A crop-spraying drone has a service opening in its flat deck, under the battery tray. This part closes it against spray and rinsing water. Sizes count from the opening's centre and the deck's top.
- Opening: 146 x 84 mm, corners of radius 8.
- Eight M3 threads in the deck, at (±32, ±47) and (±78, ±26).
- A soft seal lies between part and deck, 1.4 thick when squeezed.
- A battery strap, 25 wide, crosses the middle lengthwise, 3.5 above the deck.
- The tray's underside is 5 above the deck and lies over all eight screws, whose button heads are 1.65 high.
- Tray posts begin 83.7 from the centre lengthwise; cable grommets begin 54.5 from it crosswise.
- Circuits at 50 V lie just below.
- It comes off whenever an arm is changed. 150 a year.

The screw heads under the tray set the thickness. Of the 5 mm there the seal takes 1.4 and the heads 1.65, so a 1.5 mm sheet leaves 0.45 free. Under the strap, 3.5 mm up, it leaves 0.6. Phenolic laminate insulates above the live circuits, needs no coating against spray, and is routed to outline and drilled in one setting without a tool of its own.

The cover laps the opening by 10 mm all round, which makes it 166 x 104 with corners of radius 18, so the seal has an even width. Its ends stop 0.7 short of the tray posts.

Eight 3.4 mm holes match the deck's threads, with 3.3 mm of sheet outside each. The widest gap between screws is 64 mm, which keeps the thin sheet pressed on the foam.

The part in FreeCAD (millimetres):

```python
"""Hatch cover; z = 0 is its underside, which lies 1.4 above the deck's top."""

import FreeCAD as App
import Part
from FreeCAD import Vector

M3_CLEAR = 3.4
HATCH, HATCH_R = (146, 84), 8  # under the tray, wide enough for a hand on each arm's plug
COVER_LAP = 10
COVER_T = 1.5
COVER_SCREW_SPAN = (64, 52)


def grid(size):
    return [(sx * size[0] / 2, sy * size[1] / 2) for sx in (1, -1) for sy in (1, -1)]


COVER = tuple(size + 2 * COVER_LAP for size in HATCH)
COVER_SCREWS = grid((COVER_SCREW_SPAN[0], HATCH[1] + COVER_LAP)) + grid((HATCH[0] + COVER_LAP, COVER_SCREW_SPAN[1]))


def rounded(size, radius, height):
    length, width = size
    box = Part.makeBox(length, width, height, Vector(-length / 2, -width / 2, 0))
    corners = [
        e for e in box.Edges
        if abs(e.Vertexes[0].Z - e.Vertexes[-1].Z) > height / 2
    ]
    return box.makeFillet(radius, corners)


cover = rounded(COVER, HATCH_R + COVER_LAP, COVER_T)
holes = [Part.makeCylinder(M3_CLEAR / 2, COVER_T, Vector(x, y, 0)) for x, y in COVER_SCREWS]

result = cover.cut(holes)
Part.show(result)
```
